Ice in a tall bin freezes into bridges above the rotating paddles. Design the post that breaks them. Two turn with the agitator at 12 rpm, so we need 4,000 a year.

Heights are from the bin's floor. A stainless paddle, 8 mm thick, carries the post; between radius 65 and 88 the paddle reaches from z = 22 or lower to 63. Inside radius 65 there is a fixed seal ring, whose top is at z = 18.8. A loose plastic disk of about 115 mm radius lies at z = 65 to 68, and the posts must turn it. The bin's rear wall leans over: 287 mm from the axis at floor level, and 0.58 mm nearer per mm of height.

Reach as high as that wall allows, with 10 mm to spare. For strength, put the motor's whole 50 N·m on one post, spread evenly over its height above the paddle. The ice is for drinks.

An angle section suits this post: one leg lies flat on the paddle for welding, and the other stands out and cuts through the ice. It is 30 × 30 × 4 mm stainless 304, sawn to length, tumbled and passivated after welding. No tool is needed.

The post starts at radius 65, at the seal ring's edge, and z = 20, which is 1.2 mm above the ring's top. It is 290 mm long, so its top is at z = 310. There its outer edge, at radius 95, passes the leaning rear wall with 11 to 12 mm to spare.

With 50 N·m on one post at about 74 mm radius, the ice pushes with 676 N. Spread over the 247 mm above the paddle, that bends the root with 83 N·m. An angle bends askew, so its effective modulus is only about 670 mm³, and the stress comes to roughly 125 MPa, below yield.

The angle also turns the disk, which needs only a matching opening and no fastener.

The part in FreeCAD (millimetres):

```python
"""Upright, from its lower end: z = 0 here is 20 mm above the bin's floor.

x runs outward from radius 65, and y away from the paddle's face.
"""

import FreeCAD as App
import Part
from FreeCAD import Vector

UPRIGHT_LEG = 30
UPRIGHT_WALL = 4
UPRIGHT_LENGTH = 290

profile = Part.makePolygon([
    Vector(0, 0, 0),
    Vector(UPRIGHT_LEG, 0, 0),
    Vector(UPRIGHT_LEG, UPRIGHT_WALL, 0),
    Vector(UPRIGHT_WALL, UPRIGHT_WALL, 0),
    Vector(UPRIGHT_WALL, UPRIGHT_LEG, 0),
    Vector(0, UPRIGHT_LEG, 0),
    Vector(0, 0, 0),
])
upright = Part.Face(profile).extrude(Vector(0, 0, UPRIGHT_LENGTH))

result = upright
Part.show(result)
```
